A servomotor drives a ball screw in line through a coupling; this part holds the motor to the track's end plate. Thrust reaches 1,050 N and torque 3.7 Nm.

Datum: screw axis on the end plate's outer face, z toward the track, y down.
- End plate: a 32 mm bore holds the screw's bearings. Their outer ring, with a 0.2 mm shim on it, must be clamped 1.8 mm inside the face. A lock nut 22 mm in diameter stands out to z = -6.
- Coupling: 30 mm in diameter, from z = -12 to -46. Its two clamp screws, at z = -17.5 and -40.5, x = 10.5, must be reached from above.
- Motor: flange face at z = -62, 60 mm square, pilot 50 x 3 mm. Four M4 screws on a 70 mm circle go through to threads in the end plate.
- The table lies 32 mm below the axis.

Output is 300 a year.

Motor and screw must share one axis, so both centring diameters belong in one piece. I mill it from a block of 6061, 62 mm square, which clears the table by 1 mm.

On the track side a spigot of 31.96 mm enters the bearing bore and stands 1.8 mm proud, so it clamps the bearings through the shim as the screws are tightened. Thrust toward the motor passes through it, about 260 N for each M4. A 26 mm bore clears the lock nut, and behind it a 36 mm bore leaves 3 mm round the coupling. The motor's pilot sits in a recess 4 mm deep, so the flange bears on its face.

The four screw holes run the full 62 mm in the corners and are drilled from both ends. Two 8 mm holes in the top lie in line with the coupling's screws, so it can be tightened with the motor in place. The part is anodised.

The model, in build123d:

```python
"""Motor bell. Between the drive plate (z = 0) and the motor; its spigot clamps the bearings through a shim, and two holes from above lie in line with the coupling's clamp screws."""

import math
from build123d import *

LEAD_IN = 0.5
CLEAR = {2.5: 2.9, 3: 3.4, 4: 4.5, 5: 5.5, 6: 6.6, 8: 9}
BELL = 62
BELL_LENGTH = 62
MOTOR_CIRCLE = 35
MOTOR_PILOT = 25
BELL_SPIGOT = 1.8
COUPLING_Z = -12
COUPLING_SCREWS = (-5.5, -28.5)
COUPLING_OFFSET = 10.5
DIAGONAL = (45, 135, 225, 315)


def polar(r, degrees):
    return r * math.cos(math.radians(degrees)), r * math.sin(math.radians(degrees))


def circle_of(r, angles):
    """Points on a bolt circle, at the given angles or so many at even steps."""
    return [polar(r, a) for a in (angles if isinstance(angles, tuple) else [360 * k / angles for k in range(angles)])]


def outline(points, plane=Plane.XY):
    """A face through corners (u, v) or (u, v, radius)."""
    corners, edges, ends = [Vector(*p[:2]) for p in points], [], []
    for k, point in enumerate(points):
        here = corners[k]
        back, ahead = (corners[k - 1] - here).normalized(), (corners[(k + 1) % len(points)] - here).normalized()
        if len(point) == 2:
            ends.append((here, None, here))
            continue
        half = math.radians(back.get_angle(ahead)) / 2
        leg, middle = point[2] / math.tan(half), (back + ahead).normalized() * (point[2] / math.sin(half) - point[2])
        ends.append((here + back * leg, here + middle, here + ahead * leg))
    for k, (start, middle, end) in enumerate(ends):
        if (start - ends[k - 1][2]).length > 1e-6:
            edges.append(Edge.make_line(ends[k - 1][2], start))
        if middle is not None:
            edges.append(Edge.make_three_point_arc(start, middle, end))
    face = Face(Wire(edges))
    return plane * (face if face.normal_at().Z > 0 else -face)


def half_section(points):
    """Corners (radius, z), to be revolved about z."""
    return outline(points, Plane.XZ)


def spun(points):
    return Solid.revolve(half_section(points), 360, Axis.Z)


def rod(r, z0, z1):
    return Solid.make_cylinder(r, z1 - z0, Plane((0, 0, z0)))


def lead_in(r):
    """The chamfer at the mouth of a bore that runs from z = 0 downward."""
    return spun([(0, 0), (r + LEAD_IN, 0), (r, -LEAD_IN), (0, -LEAD_IN)])


def at_each(tool, points, z=0, frame=Location(), up=False):
    """Copies of a hole at points of a plane; up: it is cut toward +z."""
    return [frame * Pos(x, y, z) * (Rot(180, 0, 0) if up else Location()) * tool for x, y in points]


FLIP = Rot(180, 0, 0)
SIDE = Location(Plane.XZ)  # z along -y, points given as (x, z)

with BuildPart() as bell:
    with BuildSketch():
        RectangleRounded(BELL, BELL, 3)
    extrude(amount=-BELL_LENGTH)
    add(spun([(0, 0), (15.98, 0), (15.98, BELL_SPIGOT - LEAD_IN), (15.98 - LEAD_IN, BELL_SPIGOT), (0, BELL_SPIGOT)]))
    add([rod(13, -8, BELL_SPIGOT), rod(18, -BELL_LENGTH, -8), rod(MOTOR_PILOT + 0.02, -BELL_LENGTH, 4 - BELL_LENGTH)], mode=Mode.SUBTRACT)
    add(at_each(rod(CLEAR[4] / 2, -BELL_LENGTH, 0), circle_of(MOTOR_CIRCLE, DIAGONAL)), mode=Mode.SUBTRACT)
    add(Pos(0, 0, -BELL_LENGTH) * FLIP * lead_in(MOTOR_PILOT + 0.02), mode=Mode.SUBTRACT)
    add(at_each(rod(4, 0, BELL), [(COUPLING_OFFSET, COUPLING_Z + z) for z in COUPLING_SCREWS], 0, SIDE), mode=Mode.SUBTRACT)

result = bell.part
```
